Fasteners come on a clip, joined to its runner by plastic necks 0.5 mm thick, at a pitch of 1 to 2 mm. Design the pawl that rides up over the necks of a tagging gun's clip and then presses the clip down.

Datum: the axis of the rocker that carries it. At rest the necks' centreline is 6.5 mm ahead of it, upright. The rocker swings the pawl's front end up about 44 degrees and back.

The rocker offers a post, 2.4 mm in diameter, on the axis, and side guides 5.35 mm apart. The space for the pawl is 1.0 mm thick. A spring of 2.2 mm outside and 1.8 mm inside diameter pushes it forward; it needs centring, and its front end sits 3 mm behind the axis.

Pressing down takes up to 6 N. Greased, indoors. 200,000 a year.

The tooth must slip over the necks one way and hold them the other. Its back therefore slopes at 30 degrees to the clip, and its underside is flat. A small hard edge that rubs on plastic for the gun's whole life suits steel: 0.8 mm C45, stamped, hardened, tumbled to take off burrs, and plated.

- The tooth's rounded tip is 7.2 mm ahead of the axis, which puts it about 0.45 mm beyond the far side of a neck. To pass, it must draw back about 0.95 mm.
- An oval window, 3.9 x 2.75 mm, lets the pawl move 1.5 mm on the post. The window's ends are the stops, and its sides stay clear of the post.
- The body is 5.2 mm wide, to slide between the guides. That leaves webs of 1.2 mm beside the window, 1.5 times the thickness, which stamp cleanly.
- A tail 1.2 mm wide runs 3.8 mm into the spring and centres it, and the shoulders carry the spring's end.

Window and outline come from one stroke, so they stay in line.

CAD program (FreeCAD, mm):

```python
"""Feed pawl, lying flat. The origin is on the rocker's axis, the tooth points to -x, and +y is up in the gun."""

from math import radians, tan

import FreeCAD as App
import Part
from FreeCAD import Vector

POST_D = 2.4
PAWL_T = 0.8
PAWL_HALF = 2.6
PAWL_BACK = 3
PAWL_GIVE = 1.4
TOOTH = (-7.3, -0.45)
TOOTH_RAMP = 30
PAWL_WINDOW = (POST_D + PAWL_GIVE + 0.1, POST_D + 0.35)  # its ends are the pawl's stops; its sides stay clear of the rocker's post
PAWL_OUTLINE = [(-5.6, -PAWL_HALF, 0.4), (PAWL_BACK, -PAWL_HALF, 0.4), (PAWL_BACK, -0.6, 0.2), (6.8, -0.6, 0.4), (6.8, 0.6, 0.4), (PAWL_BACK, 0.6, 0.2), (PAWL_BACK, PAWL_HALF, 0.4),
                (TOOTH[0] + (PAWL_HALF - TOOTH[1]) * tan(radians(TOOTH_RAMP)), PAWL_HALF, 0.6), (*TOOTH, 0.15), (-5.6, TOOTH[1], 0.3)]  # x, y, corner radius

points = [Vector(x, y, 0) for x, y, r in PAWL_OUTLINE]
pawl = Part.Face(Part.makePolygon(points + points[:1])).extrude(Vector(0, 0, PAWL_T))
for x, y, r in PAWL_OUTLINE:
    corner = Vector(x, y, PAWL_T / 2)
    edge = min(pawl.Edges, key=lambda e: e.CenterOfMass.distanceToPoint(corner))
    pawl = pawl.makeFillet(r, [edge])

length, width = PAWL_WINDOW
radius = width / 2
x0 = -PAWL_GIVE / 2 - (length - width) / 2
x1 = -PAWL_GIVE / 2 + (length - width) / 2
window = Part.Face(Part.Wire([
    Part.LineSegment(Vector(x0, -radius, 0), Vector(x1, -radius, 0)).toShape(),
    Part.Arc(Vector(x1, -radius, 0), Vector(x1 + radius, 0, 0), Vector(x1, radius, 0)).toShape(),
    Part.LineSegment(Vector(x1, radius, 0), Vector(x0, radius, 0)).toShape(),
    Part.Arc(Vector(x0, radius, 0), Vector(x0 - radius, 0, 0), Vector(x0, -radius, 0)).toShape(),
])).extrude(Vector(0, 0, PAWL_T))

result = pawl.cut(window)
Part.show(result)
```
